Join a robot's elbow joint to its forearm tube at a right angle. Datum: where the two axes cross. The joint's flange meets this part at z = 66 mm, the tube's at x = 66 mm.

Both bring sixteen radial teeth, 1.7 mm high, flanks 30° to the parting plane. One tooth is 1 mm wider: at +x on the joint, at −z on the tube. A 2 mm pin stands 3.2 mm proud at x −42.7, y 8.5 on the joint, and at y 6.7, z 33.8 on the tube.

Split clamps with 30° flanks grip 3 mm rims of 95 and 77 mm diameter over necks of 88.4 and 70.4 mm, pressing with 16 kN. They need 6.6 mm behind each parting plane, where shoulders back cover rings of 116 and 98 mm.

Peak load is 150 N m about the joint axis. Wires and a plug need a 40 mm passage. Splashes occur. Yearly need: 5,000.

A smooth quarter bend, narrowing from 116 to 98 mm, joins the two shoulders without a step. Its 4 mm shell leaves an inside wider than either mouth, so no metal core could be drawn out. I cast it in A356 in a gravity die over a sand core. That process also allows T6 treatment, which high-pressure castings seldom bear.

The strength is needed at the necks, which the clamps try to bend. Behind the tooth hollows the bores narrow to 76 and 58 mm, which makes both necks 6.2 mm thick, with 1 mm root radii. End walls of 9 mm back them. The wires still have ample room.

The hollows are milled 2.2 mm deep, so the 1.7 mm teeth bear on their flanks and not on their tips. The index hollow is 2 mm wider than the others and leaves its tooth free. Holes of 2.3 mm take the pins. A 1.5 mm straight rim at the joint backs the cover ring where the bend runs under it.

The model, in build123d:

```python
"""Elbow. Cast in A356 and heat-treated to T6, for the clamps' pull on its necks."""

import math
from functools import cache
from build123d import *

UPPER_ARM_OFFSET = 138  # these two are measured sideways from the axis of the robot's base joint
FOREARM_OFFSET = 7


class Large:
    """Base, shoulder and elbow joint. The origin is where barrel and port cross; z points to the cap, x out of the port."""

    name, r, blend = "Large", 58, 6
    out, port, ring_w = 65, 73, 13  # to the middle of the two couplings; width of their flat rings
    mouth = -out + 7.4
    rim, slope = 41, 18  # the sloping seat of the cap
    cap_top, cap_crown, cap_tilt, cap_edge, cap_draft, cap_wall = 67.5, 1.5, 5, 8, 3, 2.2
    post_r, posts, high_posts = 50, (45, 135, 225, 315), (45, 315)  # cap screws, and the standoffs under them
    # Size 25 strain wave gear with its crossed roller bearing
    face, seat, gear_r, gear_w, brim_t = -55, -23.5, 55, 21, 3
    spline_r, spline_w, teeth_r, race_r, roller = 42.5, 10, 32, 44, 4
    gear_m, gear_screw, gear_screw_r, gear_screws = 4, 30, 51, range(15, 360, 30)
    out_m, out_screw, out_screw_r, out_screws = 4, 25, 37.5, 12
    brim_ring, spline_ring = 92, 66  # bores of the O-rings that shut its grease in
    cam_m, cam_screw, cam_screw_r, cam_screws, cam_web = 3, 8, 14.5, 4, 3
    # Motor, shaft and bearings
    stator_r, stack, stack_z, winding, stator_rim, gap_r, rotor_r = 42.5, 23, -11, 5.5, 2.2, 31.5, 25.5
    shaft_r, shaft_z, shaft_bore, tail_r = 17.5, -44, 11.5, 15
    bearing_r, bearing_w, bearing_z, seal_r, seal_w = 23.5, 7, -22, 23.5, 7
    preload_t, preload_h, preload_free = 0.6, 2.2, 3.6
    keeper_t, keeper_groove, keeper_b, hub_z = 1.5, 24.1, 2.3, 15
    hub_r, wall, tube_r, tube_bore, tail_w, disc_t = 27, 3.5, 8.5, 7, 4, 5
    plate_z, plate_screws, notch_x, notch_w = 19, (75, 165, 195, 285), 33, 26
    # Brake, encoders and board
    pin_r, pin_angle, star_root, clutch_r = 32, 180, 18, 21
    clutch_t, clutch_free = 0.45, 2.8  # 87 N/mm over 1.5: the star slips at 152 N m of the joint, 130 to 174 over the facings' range of friction
    clip_t, clip_groove, clip_lug, clip_b = 1.5, 14.3, 5, 3.5
    code_r, board_r, board_notch_x, board_notch_w, slot_angle, slot_w = 21, 53, 44, 22, 60, 4.5
    # Plugs, wire loops and motor leads
    plug_x, plug_y, motor_plug_x = 38, 17, 32
    loop_z, hub_loop, port_loop, motor_lead, motor_gauge, motor_amps = 62, 55, 50, 70, 18, 8
    fused_plug, fused_loop = (-13, 34), 48
    coil_r, coil_x = (31, 25), (62, 63)
    rated, peak = 108, 150  # N m at the output


ELBOW_R = 49  # the smaller coupling between elbow and forearm
RIDGE_IN = 10.5
WAIST_IN = 12.1
NECK_IN = 13.8
BORE_IN = 16.5
LAND, RIDGE_L, COUPLING_L, FLANK = 0.1, 3, 6.6, 30
NECK_ROOT, THROAT_START, ELBOW_THROAT = 1, 2.7, 3.5  # radius in every neck; behind the vees the cast ones are backed, the elbow's by more wall
TEETH, TOOTH_H, HOLLOW_H = 16, 1.7, 2.2
INDEX_HOLLOW = 2
INDEX_IN = 14.5
INDEX_PROUD = 3.2
INDEX_HOLE = 2.3
ELBOW_RISE = UPPER_ARM_OFFSET - FOREARM_OFFSET - Large.out
ELBOW_REACH = 66
ELBOW_WALL, ELBOW_WEB = 4, 9  # shell and end walls
ELBOW_RIM, ELBOW_RIM_EDGE = 1.5, 1  # backs the seals' seat at the joint, where the inside of the bend runs under it


def tan(angle):
    return math.tan(math.radians(angle))


def polar(r, angle, z=0):
    return r * math.cos(math.radians(angle)), r * math.sin(math.radians(angle)), z


def spaced(count, start=0):
    return [start + 360 * k / count for k in range(count)]


def section(points):
    """Half section through (r, z) points. A third number rounds that corner, or chamfers it if it is negative."""
    with BuildSketch(Plane.XZ) as half:
        Polygon(*[p[:2] for p in points], align=None)
        for r, z, size in (p for p in points if len(p) == 3):
            corner = half.vertices().sort_by_distance((r, z, 0))[0]
            fillet(corner, size) if size > 0 else chamfer(corner, -size)
    return half.sketch


ALONG_X = Rot(0, 90, 0)
FLIP = Rot(180, 0, 0)
UP = (Align.CENTER, Align.CENTER, Align.MIN)


def ridge(r, z, way, toothed=False):
    """Outside of a clamped flange, from its end to its shoulder. Its parting plane is at z, and the piece lies toward way."""
    foot = RIDGE_L + (NECK_IN - RIDGE_IN) * tan(FLANK)
    rows = [(WAIST_IN, LAND), (RIDGE_IN, RIDGE_L - 0.5), (RIDGE_IN, RIDGE_L), (NECK_IN, foot, NECK_ROOT), (NECK_IN, COUPLING_L, NECK_ROOT)]
    return [(r - inward, z + way * along, *root) for inward, along, *root in [(WAIST_IN, -TOOTH_H)] * toothed + rows]


@cache
def vees(r, wider=INDEX_HOLLOW):
    """Sixteen radial vees that point up from the parting plane; the first is wider. They centre the coupling without a pilot"""
    half = (HOLLOW_H + LAND) / tan(FLANK)
    with BuildPart() as star:
        for angle in spaced(TEETH):
            flat = 0 if angle else wider / 2
            top = [(flat, HOLLOW_H), (-flat, HOLLOW_H)] if flat else [(0, HOLLOW_H)]
            with BuildSketch(Plane.YZ.rotated((0, 0, angle)).offset(r - BORE_IN - 2)):
                Polygon((-half - flat, -LAND), (half + flat, -LAND), *top, align=None)
            extrude(amount=BORE_IN - RIDGE_IN + 3)
    return star.part


def index_place(r, z=0):
    """The index pin lies between two teeth, across from the wide one."""
    return Pos(polar(r - INDEX_IN, 180 + 180 / TEETH, z))


def index_hole(r, seat):
    with Locations(seat * index_place(r)):
        Cylinder(INDEX_HOLE / 2, INDEX_PROUD + 0.3, align=UP, mode=Mode.SUBTRACT)


@cache
def elbow_bend(wall):
    """A quarter bend from the elbow joint's ring down to the forearm's; with wall, the room inside it."""
    x, shoulder, steps = ELBOW_REACH - COUPLING_L, ELBOW_RISE - COUPLING_L, 8
    z = shoulder - ELBOW_RIM
    with BuildPart() as bend:
        for k in range(steps + 1):
            t = k / steps
            cos, sin, _ = polar(1, 90 * t)
            with BuildSketch(Plane((x - x * cos, 0, z - z * sin), x_dir=(cos, 0, sin), z_dir=(sin, 0, -cos))):
                Circle(Large.r + (ELBOW_R - Large.r) * t * (2 - t) - wall)
        loft()
        if wall:
            split(bisect_by=Plane.XY.offset(shoulder - ELBOW_WEB), keep=Keep.BOTTOM)
            split(bisect_by=Plane.YZ.offset(x - ELBOW_WEB), keep=Keep.BOTTOM)
        else:
            extrude(bend.faces().sort_by(Axis.Z)[-1], ELBOW_RIM)
            fillet(bend.edges().filter_by_position(Axis.Z, z - 0.1, z + 0.1), ELBOW_RIM_EDGE)
    return bend.part


ELBOW_ENDS = ((Large.r, Pos(0, 0, ELBOW_RISE) * FLIP), (ELBOW_R, Pos(ELBOW_REACH, 0, 0) * ALONG_X * FLIP))


def elbow_throat(r, z=0, way=1):
    """The bore narrows behind the vees, to thicken the neck."""
    bore, narrow = r - BORE_IN, r - BORE_IN - ELBOW_THROAT
    rows = (bore, LAND), (bore, THROAT_START), (narrow, THROAT_START + ELBOW_THROAT * tan(FLANK)), (narrow, COUPLING_L + ELBOW_WEB + 1)
    return [(a, z + way * along) for a, along in rows]


with BuildPart() as elbow:
    add(elbow_bend(0))
    for r, end in ELBOW_ENDS:
        shoulder = [(r - RIDGE_IN, COUPLING_L), (r - RIDGE_IN, COUPLING_L + 1)]
        revolve(end * section([(0, LAND), *ridge(r, 0, 1), *shoulder, (0, COUPLING_L + 1)]), end.z_axis)
    add(elbow_bend(ELBOW_WALL), mode=Mode.SUBTRACT)
    for r, end in ELBOW_ENDS:
        bore = elbow_throat(r)
        revolve(end * section([(0, LAND), *bore, (0, bore[-1][1])]), end.z_axis, mode=Mode.SUBTRACT)
        add(end * vees(r), mode=Mode.SUBTRACT)
        index_hole(r, end)

result = elbow.part
```
